A spring-loaded M4 screw holds down each corner of a cooler. This part seats the spring in an aluminium casting and keeps the screw from falling out. Distances are from a ledge in the casting, positive toward the circuit board.
- Casting: 9.3 mm H7 bore from 0 to 6.7 mm; 10.2 mm counterbore from -1 to 0.
- Screw: 5 mm shank, 7.5 mm head with its underside at -3.9 mm when loose. It moves up to 3.2 mm toward the board.
- Spring under the head: 7.5 mm outside, 14.7 mm free, 13.4 N/mm; 50 to 60 N wanted when loose.
- A clip on the screw, 7 mm across and 0.6 mm thick, stops against this part at 7.2 mm.
- A threaded post begins at 10 mm.
- Load: 69 N toward the board in service; up to 96 N either way while fitting.
- Four per cooler, 200,000 a year.

The part is pushed toward the board by the spring and, during fitting, the other way by the clip. A lip 10 mm across and 0.8 mm thick bears on the ledge for the first: 96 N on 10.6 mm² is only 9 MPa on the aluminium. For the second, a straight knurl 2 mm long is 0.08 mm larger than the bore and bites into it. Below the knurl the body is 9.2 mm, so it slips in freely.

Inside, a 7.9 mm bore guides the spring with 0.2 mm a side. The floor is 0.6 mm thick, which fits the spring at 10.5 mm and 56 N. Its 5.3 mm hole clears the shank. A recess 1 mm deep in the nose surrounds the clip, and the nose ends at 8.2 mm, 1.8 mm short of the post.

Cold-heading steel C10C suits 200,000 a year: the cup is formed from wire, hollowed from both ends with no undercut, pierced, knurled and blackened.

The part in FreeCAD (millimetres):

```python
"""Cup. The spring's steel seat; z = 0 is the lip's rim."""

import FreeCAD as App
import Part
from FreeCAD import Vector

BORE_D = 9.3
SEAT_D = 10.2
CUP_D, CUP_L, CUP_R = BORE_D - 0.1, 9, 0.2
CUP_BORE, CUP_FLOOR, CUP_HOLE, CUP_RECESS = 7.9, 0.6, 5.3, 1
LIP_D, LIP_T = SEAT_D - 0.2, 0.8
KNURL_D, KNURL_L = BORE_D + 0.08, 2     # a straight knurl under the lip bites into the boss

lip = Part.makeCylinder(LIP_D / 2, LIP_T)
knurl = Part.makeCylinder(KNURL_D / 2, KNURL_L, Vector(0, 0, LIP_T))
body = Part.makeCylinder(CUP_D / 2, CUP_L - LIP_T - KNURL_L, Vector(0, 0, LIP_T + KNURL_L))

hole = Part.makeCylinder(CUP_HOLE / 2, CUP_L)
recess = Part.makeCylinder(CUP_BORE / 2, CUP_RECESS, Vector(0, 0, CUP_L - CUP_RECESS))
bore = Part.makeCylinder(CUP_BORE / 2, CUP_L - CUP_RECESS - CUP_FLOOR)

cup = lip.fuse(knurl).fuse(body).cut(hole).cut(recess).cut(bore).removeSplitter()

rims = [
    edge for edge in cup.Edges
    if isinstance(edge.Curve, Part.Circle)
    and (round(2 * edge.Curve.Radius, 2) == CUP_BORE or edge.Curve.Center.z > CUP_L - 0.01)
]
cup = cup.makeFillet(CUP_R, rims)

result = cup
Part.show(result)
```
